Behind the magnet of a small mirror motor, one stub shaft carries the rear bearing, the travel stop and the encoder's vane. Distances run rearward from 0.1 mm behind the magnet's end; x is the magnet's north side.

- Magnet: of its last 1 mm only the +x half is left, to key it.
- 0 to 2.5: inside a tube, bore Ø5 H6, outside Ø5.2.
- 2.9 to 6.9: bearing 4 × 9 × 4, inner ring Ø5.6 outside.
- 8.5: stop pin Ø1.5 crosses the axis at 45° to x, anticlockwise as seen from the magnet, in a block with a Ø3.5 opening. It takes 16 mN·m.
- 10.5 to 11.7: board with a Ø2.5 hole.
- 12.6 to 13.6: vane hub, bore Ø1.5 with a flat 0.5 from the axis on +x. Its angle and height set the encoder's zero and gap.
- Non-magnetic. 5,000 a year.

Bearing, stop block, board and vane are slipped on from the rear, so the diameters fall step by step. A Ø4.98 plug goes into the tube up to a Ø5.2 collar, and reaches 1 mm further as a half lap, with 0.02 mm of play to the magnet's flat. That fixes the poles to the shaft.

After a grinding relief comes the Ø3.99 journal, on which the bearing is bonded. The pin's seat is Ø3.1, which leaves 0.8 mm of steel on each side of the Ø1.5 hole and clears the block's opening by 0.2 mm. The Ø2 tail passes the board with 0.25 mm all round.

The vane's seat is Ø1.4, with a flat 0.5 mm from the axis. The shoulder sets the vane's height and the flat its angle, while 0.05 mm round the seat is left for adhesive. Lap and pin hole are clocked from that flat.

The material is stainless 304, turned, milled, drilled and ground.

The model, in CadQuery:

```python
"""Rear shaft. Origin: the end toward the magnet, at the root of the half lap. z runs toward the magnet, so the brief's distances are negative here."""

import math
import cadquery as cq

LEAD_IN = 0.3
EDGE = 0.15
BEARING_BORE = 4
BEARING_W = 4
SEAT_PLAY = 0.01  # the bearing's inner ring slips on, and is bonded
JOURNAL_D = BEARING_BORE - SEAT_PLAY
SPRING_H = 1
SLOT_ANGLE = 45
LAP_L, LAP_PLAY = 1, 0.02  # a half lap keys the magnet to the rear shaft: its north half lies toward +x, as the vane's flat does
TUBE_D, TUBE_BORE = 5.2, 5
PLUG_D, PLUG_L, COLLAR_L = TUBE_BORE - 0.02, 2.5, 0.4  # the shaft's pilot in the tube, and the collar between tube and bearing
RELIEF_D, RELIEF_W = 3.7, 0.6  # grinding relief
REAR_JOURNAL_L, PIN_SEAT_D, PIN_SEAT_L, TAIL_D = 4.3, 3.1, 2.9, 2
VANE_BORE, VANE_FLAT, VANE_PLAY = 1.5, 0.5, 0.1  # the vane is bonded on its D, flat against flat, so the parts fix the detector's zero
STOP_PIN_D = 1.5
STOP_PIN_BEHIND = 1.6
BLOCK_H = 2.5
BLOCK_CLEAR = 0.1
BOARD_T = 1.2
CHIP_T = 0.38
CELL_T = 0.02
VANE_GAP = 0.5
VANE_HUB_H = 1
SPACER_T = 0.8
CAP_H = 5.7
LABEL_T = 0.1
SPACER_Z = LABEL_T + CAP_H
BOARD_Z = SPACER_Z + SPACER_T
SHELL_Z = BOARD_Z + BOARD_T
BLOCK_Z = SHELL_Z + BLOCK_CLEAR
SPRING_Z = BLOCK_Z + BLOCK_H
REAR_BEARING_Z = SPRING_Z + SPRING_H
HUB_L = PLUG_L + COLLAR_L
REAR_SHAFT_Z = REAR_BEARING_Z + BEARING_W + HUB_L
VANE_Z = BOARD_Z - CHIP_T - CELL_T - VANE_GAP  # the vane's flat side, toward the board
STOP_PIN_Z = REAR_BEARING_Z - STOP_PIN_BEHIND
REAR_SHAFT_L = REAR_SHAFT_Z - VANE_Z + VANE_HUB_H
VANE_SEAT_D = VANE_BORE - VANE_PLAY


def polar(radius, angle):
    return radius * math.cos(math.radians(angle)), radius * math.sin(math.radians(angle))


journal, seat = HUB_L + REAR_JOURNAL_L, REAR_SHAFT_L - VANE_HUB_H
tail = journal + PIN_SEAT_L
profile = [
    (0, LAP_L),
    (PLUG_D / 2 - LEAD_IN, LAP_L),
    (PLUG_D / 2, LAP_L - LEAD_IN),
    (PLUG_D / 2, -PLUG_L),
    (TUBE_D / 2, -PLUG_L),
    (TUBE_D / 2, -HUB_L),
    (RELIEF_D / 2, -HUB_L),
    (RELIEF_D / 2, -HUB_L - RELIEF_W),
    (JOURNAL_D / 2, -HUB_L - RELIEF_W),
    (JOURNAL_D / 2, -journal + LEAD_IN),
    (JOURNAL_D / 2 - LEAD_IN, -journal),
    (PIN_SEAT_D / 2, -journal),
    (PIN_SEAT_D / 2, -tail),
    (TAIL_D / 2, -tail),
    (TAIL_D / 2, -seat),
    (VANE_SEAT_D / 2, -seat),
    (VANE_SEAT_D / 2, -REAR_SHAFT_L + EDGE),
    (VANE_SEAT_D / 2 - EDGE, -REAR_SHAFT_L),
    (0, -REAR_SHAFT_L),
]
shaft = cq.Workplane("XZ").polyline(profile).close().revolve(360, (0, 0), (0, 1))

# the half lap that the magnet drives
lap = cq.Workplane("XY").box(TUBE_D, TUBE_D, LAP_L, centered=(False, True, False)).translate((-LAP_PLAY, 0, 0))

# the flat that drives the vane
flat = cq.Workplane("XY").box(TAIL_D, TAIL_D, VANE_HUB_H, centered=(False, True, False)).translate((VANE_FLAT, 0, -REAR_SHAFT_L))

pin_plane = cq.Plane(origin=(0, 0, STOP_PIN_Z - REAR_SHAFT_Z), xDir=(0, 0, 1), normal=(*polar(1, SLOT_ANGLE), 0))
pin_hole = cq.Workplane(pin_plane).circle(STOP_PIN_D / 2).extrude(PIN_SEAT_D, both=True)

result = shaft.cut(lap).cut(flat).cut(pin_hole)
```
